Each service door on a mobile robot shuts with a bought quarter-turn latch. Design the tongue that the latch swings behind the door frame.

Distances are from the latch's axis toward the frame; depths are from the door's outer face.
- Spindle: a 12 mm shoulder ends at depth 4.96. From there an 8 mm square goes on for 4.56, tapped M5 on its axis for a button screw with a 9.5 mm head.
- Frame: a strike plate starts at 36, and its rear face is at depth 4.56. The tongue must lie behind it when shut, and be clear of it after a 90° turn.
- Load: a hard pull on the shut door, 100 N at the strike.
- Five doors a machine, 500 tongues a year, in dusty and damp air.

The tongue is a flat lever, so the laser cuts everything, square hole included, from 4.76 mm S235; zinc plating protects it in damp air.

The thickness comes from the spindle. Its square is 4.56 mm long, so the plate stands 0.2 mm proud and an M5 screw clamps it against the shoulder. That puts its front face 0.4 mm behind the strike, enough play to turn freely without a rattling door. The screw must be the button screw: its head laps the 8.2 mm hole by 0.65 mm a side, and a cap screw's 8.5 mm head would lap it by only 0.15 mm.

The tip reaches 48 mm and laps the strike by 12 mm. Turned through 90°, the tongue is at most 10 mm wide on the strike's side, which leaves 26 mm free.

It tapers from 20 mm at the spindle to 16 mm at the tip, as the moment does. Beside the 8.2 mm square hole, 100 N at 42 mm gives 3790 N mm on 41 mm³, or 93 MPa. The outer corners have a 6 mm radius, to spare the hands that reach past it.

The part in CadQuery (millimetres):

```python
"""Latch cam."""

import cadquery as cq

SKIN = 1.52
SHEET = 3.04
PLATE_S = 4.76
LATCH_IN = 46
LATCH_PLAY = 0.4
CAM_Z = -SKIN - SHEET - LATCH_PLAY  # behind the door's face

cam = (
    cq.Workplane("XY", origin=(0, 0, CAM_Z - PLATE_S))
    .polyline([(-10, -10), (LATCH_IN + 2, -8), (LATCH_IN + 2, 8), (-10, 10)])
    .close()
    .extrude(PLATE_S)
    .edges("|Z")
    .fillet(6)
    .faces(">Z")
    .workplane(origin=(0, 0, CAM_Z))
    .rect(8.2, 8.2)
    .cutThruAll()
)

result = cam
```
